A toothed belt drives the hollow input shaft of a robot's base reducer. Design the pulley on that shaft.
- Shaft: 45 mm outside, 36 mm bore, with four M3 threads, 9 deep, in its end face on a 40.5 mm circle. It stands 6 mm out of the reducer.
- A cable sleeve, 33 mm outside, runs through shaft and pulley and must not be touched.
- Belt: 5 mm pitch GT profile, 12 mm wide, its middle 10.25 mm beyond the shaft's end face.
- The driver has 30 teeth; the shaft must turn 1.2 times slower.
- The driver guides the belt's edge away from the reducer. This pulley guides the other, and the belt must slip on from the free end.
- Torque: 8.4 N m at peak.
- Yearly need: 300.

Thirty-six teeth give the 1.2 ratio and a tip diameter of 56.2 mm, which leaves room for a large hole. The bore is 35 mm, so the sleeve has 1 mm all round.

A key would have no place in so thin a shaft. The pulley instead fits 4 mm over the shaft's outside, which centres it, and four M3 screws through its length hold it. At 8.4 N m they share 8.4 / 0.02025 = 415 N, about 104 N each, which friction under the clamped face carries.

There is one flange, 61 mm across, on the reducer's side. The other end stays open for the belt. The toothed length is 13.5 mm, 1.5 more than the belt's width.

It is turned from 6061-T6 and its teeth are milled, then anodised against wear. Aluminium also keeps down the inertia on the fast side of the reducer.

The model, in FreeCAD:

```python
"""J1 pulley. z = 0 is its end toward the reducer, and z points away from the reducer; the shaft's end face lies at z = 4."""

import math
import FreeCAD as App
import Part
from FreeCAD import Vector

LEAD = 0.5  # lead-in chamfer
CLEARANCE = 3.4
REDUCER_BORE, REDUCER_SHAFT = 36, 45
BELT_PITCH, BELT_ROOT, BELT_DEPTH, BELT_CREST = 5, 1.55, 1.95, 0.5
BELT_FLARE, BELT_LINE, BELT_WIDTH = 0.08, 0.57, 12
PULLEY_TEETH, PULLEY_BORE, PULLEY_HUB, PULLEY_LENGTH = 36, 35, 53, 21
PULLEY_FLANGE, PULLEY_RIM, BELT_PLAY, PULLEY_SOCKET = 1.5, 2.5, 1.5, 4


def polar(r, angle):
    return r * math.cos(math.radians(angle)), r * math.sin(math.radians(angle))


def bolt_circle(diameter, count, start=0):
    return [polar(diameter / 2, start + 360 * k / count) for k in range(count)]


def wrap(circles):
    """The outline drawn round circles (u, v, r), anticlockwise; a negative radius bends it inward."""
    following = circles[1:] + circles[:1]
    runs = []
    for (u0, v0, r0), (u1, v1, r1) in zip(circles, following):
        heading = math.atan2(v1 - v0, u1 - u0) + math.asin((r0 - r1) / math.hypot(u1 - u0, v1 - v0))
        right = Vector(math.sin(heading), -math.cos(heading), 0)
        runs.append((Vector(u0, v0, 0) + right * r0, Vector(u1, v1, 0) + right * r1))
    edges = []
    for (a, b), (c, _), (u, v, r) in zip(runs, runs[1:] + runs[:1], following):
        edges.append(Part.LineSegment(a, b).toShape())
        if (c - b).Length > 1e-6:
            centre = Vector(u, v, 0)
            middle = centre + (b + c - centre * 2).normalize() * abs(r)
            edges.append(Part.Arc(b, middle, c).toShape())
    return Part.Face(Part.Wire(edges))


def broken(profile):
    """A turned outline (r, z, chamfer) as plain points."""
    points = []
    for before, corner, after in zip(profile[-1:] + profile[:-1], profile, profile[1:] + profile[:1]):
        here = Vector(corner[0], 0, corner[1])
        if corner[2:]:
            for p in (before, after):
                points.append(here + (Vector(p[0], 0, p[1]) - here).normalize() * corner[2])
        else:
            points.append(here)
    return points


def turn(profile):
    """Revolves an outline (r, z, chamfer) about z."""
    points = broken(profile)
    section = Part.Face(Part.makePolygon(points + points[:1]))
    return section.revolve(Vector(0, 0, 0), Vector(0, 0, 1), 360)


def pulley_outline(r, start):
    bore, shaft = PULLEY_BORE / 2, REDUCER_SHAFT / 2
    return [
        (PULLEY_HUB / 2, 0),
        (PULLEY_HUB / 2, start - PULLEY_FLANGE),
        (r + PULLEY_RIM, start - PULLEY_FLANGE),
        (r + PULLEY_RIM, start),
        (r, start),
        (r, PULLEY_LENGTH),
        (bore, PULLEY_LENGTH, 0.3),
        (bore, PULLEY_SOCKET),
        (shaft, PULLEY_SOCKET),
        (shaft, 0, LEAD),
    ]


def tooth_gap(tip):
    """A groove on +x: a round root, flared flanks, and a radius into each tip."""
    angle = math.degrees(math.asin((BELT_ROOT + BELT_CREST + BELT_FLARE) / (tip - BELT_CREST)))
    tips = [
        [
            (*polar(tip - BELT_CREST, side * angle), -BELT_CREST),
            (*polar(tip + 0.01, side * (angle + 0.5)), 0),
            (*polar(tip + BELT_ROOT, side * angle), 0),
        ]
        for side in (-1, 1)
    ]
    return wrap([(tip - BELT_DEPTH + BELT_ROOT, 0, BELT_ROOT), *tips[0], *tips[1][::-1]])


tip_radius = round(PULLEY_TEETH * BELT_PITCH / (2 * math.pi) - BELT_LINE, 2)
teeth_start = PULLEY_LENGTH - BELT_WIDTH - BELT_PLAY

wheel = turn(pulley_outline(tip_radius, teeth_start))

gap = tooth_gap(tip_radius).extrude(Vector(0, 0, PULLEY_LENGTH))
gap.translate(Vector(0, 0, teeth_start))
gaps = [gap.rotated(Vector(0, 0, 0), Vector(0, 0, 1), 360 * k / PULLEY_TEETH) for k in range(PULLEY_TEETH)]
wheel = wheel.cut(gaps).removeSplitter()

shaft_end_holes = bolt_circle((REDUCER_BORE + REDUCER_SHAFT) / 2, 4, 45)
holes = [Part.makeCylinder(CLEARANCE / 2, PULLEY_LENGTH, Vector(x, y, 0)) for x, y in shaft_end_holes]
wheel = wheel.cut(holes).removeSplitter()

result = wheel
Part.show(result)
```
